Carrying the rotor of a small servo motor at up to 5,000 rpm, this shaft passes 0.95 N m and takes 76 N sideways at -18 mm and 39 N along its axis, all positions being measured rearward from the motor's mounting face. It meets an 8 mm coupling from -25 mm with a 3 x 14 mm key sunk 1.8 mm and an M3 end screw; a 9 mm lip seal from -2.5 to 0.5; a 10 mm bearing from 1.4 to 7.4; a rotor core with end rings, bore 10 mm, from 10.7 to 45.7; a brake hub, bore 8 mm, from 55.2 to 64.2 with a 2 x 8 mm key; a fixed brake with an 8.5 mm hole from 64.5 to 85.5; a 6 mm bearing from 86.1 to 91.1; and a magnet carrier with a 4 mm pilot, 2 mm long, and an M3 stud reaching 7.5 mm forward of 91.1. Oil mist reaches the front end, and 30,000 are needed a year.

Everything has to slide on from one end or the other, so the diameters fall both ways from a 12.6 mm collar between front bearing and rotor. The collar is the stop for both. Further steps at 55.2 and 86.1 mm stop the brake hub and the rear bearing. Behind the hub the shaft is 7.5 mm, which leaves 0.5 mm all round inside the brake.

The highest plain bending stress is at the step behind the 8 mm end: 76 N x 15 mm = 1,140 N mm, or 23 MPa. C45 yields at 340 MPa or more, and it can be hardened where the seal lip runs.

It is turned from bar, the two keyways are milled, and the journals are ground. Bearing journals are 0.005 mm over nominal for a light press, the rotor seat 0.02 mm. The seats have lead-ins. The rear end has a 4 mm bore ahead of its M3 thread, so the pilot and not the thread centres the magnet carrier.

The part in CadQuery (millimetres):

```python
"""Shaft."""

import math
import cadquery as cq

REAR_END = 89  # joint of brake housing and cover
LEAD_IN = 0.3
PRESS = 0.02  # interference of rings and keys
PITCH = {1.6: 0.35, 2: 0.4, 2.5: 0.45, 3: 0.5}
TAP_DRILL = {1.6: 1.25, 2: 1.6, 2.5: 2.05, 3: 2.5}
RUN_OUT = 2.5  # pitches of drilled hole under a blind thread
FRONT_BEARING = (10, 22, 6)  # bore, outside, width
FRONT_BEARING_Z = 1.4
CLIP_Z = FRONT_BEARING_Z + FRONT_BEARING[2]
STACK_Z, STACK = 13.2, 30
STACK_END = STACK_Z + STACK
CORE_BORE = 10
GLUE = 0.02
BALANCE_T = 2.5
HUB_Z = 55.2
HUB_L = 9
HUB_BORE = 8
REAR_BEARING = (6, 15, 5)  # bore, outside, width
REAR_BOSS_H = 4.5
WAVE_GAP = 2.4
SHIELD_Z = REAR_END + REAR_BOSS_H
REAR_BEARING_Z = SHIELD_Z - WAVE_GAP - REAR_BEARING[2]
CARRIER_PILOT = (4, 2)
CARRIER_Z = REAR_BEARING_Z + REAR_BEARING[2]
SHAFT_TIP = -25
SHAFT_END = CARRIER_Z - 0.2
SHAFT_STEPS = [  # diameter, and where it ends
    (8, -3),
    (9, FRONT_BEARING_Z - 0.3),
    (FRONT_BEARING[0] + 0.005, CLIP_Z),  # k5
    (12.6, STACK_Z - BALANCE_T),
    (CORE_BORE + PRESS, STACK_END + BALANCE_T + 0.5),
    (9.5, HUB_Z),
    (HUB_BORE - 2 * GLUE, HUB_Z + HUB_L + 0.4),
    (7.5, REAR_BEARING_Z),
    (REAR_BEARING[0] + 0.005, SHAFT_END),  # k5
]
KEY_W = 3
KEY_L = 14
KEY_SUNK = 1.8
HUB_KEY_W, HUB_KEY_L, HUB_KEY_SUNK = 2, 8, 1.2
HUB_KEY_Z = HUB_Z + 0.6
TIP_TAP, TIP_SINK, END_TAP = 6, 4, 8.5


def tapped_hole(body, end, size, deep):
    """A blind thread in the middle of an end face, with its drilled run-out."""
    body = body.faces(end).workplane(origin=(0, 0, 0)).hole(size, deep)
    return body.faces(end).workplane(origin=(0, 0, 0)).hole(TAP_DRILL[size], deep + RUN_OUT * PITCH[size])


def shaft_outline():
    """(radius, z) from tip to rear end, with a lead-in on every seat."""
    radii = [0, *(d / 2 for d, _ in SHAFT_STEPS), 0]
    ends = [SHAFT_TIP, *(end for _, end in SHAFT_STEPS)]
    points = []
    for z, before, after in zip(ends, radii, radii[1:]):
        rise = abs(after - before)
        lead = rise if rise < 2 * LEAD_IN else LEAD_IN  # a low step is all lead-in
        step = [(min(before, after), z), (max(before, after) - lead, z), (max(before, after), z + math.copysign(lead, after - before))]
        step = step[1:] if lead == rise or not min(before, after) else step
        points += step if after > before else reversed(step)
    return points


shaft = (
    cq.Workplane("XZ")
    .polyline([(0, SHAFT_TIP), *shaft_outline(), (0, SHAFT_END)])
    .close()
    .revolve(360, (0, 0), (0, 1))
)

keyway = (
    cq.Workplane("XZ", origin=(0, SHAFT_STEPS[0][0] / 2 - KEY_SUNK, SHAFT_TIP))
    .slot2D(2 * KEY_L, KEY_W - PRESS, 90)  # P9
    .extrude(-KEY_W)
)
hub_keyway = (
    cq.Workplane("XZ", origin=(0, HUB_BORE / 2 - HUB_KEY_SUNK, HUB_KEY_Z + HUB_KEY_L / 2))
    .slot2D(HUB_KEY_L, HUB_KEY_W - PRESS, 90)
    .extrude(-HUB_KEY_W)
)
shaft = shaft.cut(keyway).cut(hub_keyway)

shaft = tapped_hole(shaft, "<Z", 3, TIP_TAP)
shaft = shaft.faces("<Z").workplane(origin=(0, 0, 0)).cskHole(3, TIP_SINK, 90, depth=TIP_TAP)

# seat of the magnet carrier
shaft = tapped_hole(shaft, ">Z", 3, END_TAP)
shaft = (
    shaft.faces(">Z")
    .workplane(origin=(0, 0, 0))
    .cskHole(CARRIER_PILOT[0], CARRIER_PILOT[0] + 2 * LEAD_IN, 90, depth=CARRIER_PILOT[1] + 0.3)
)

result = shaft
```
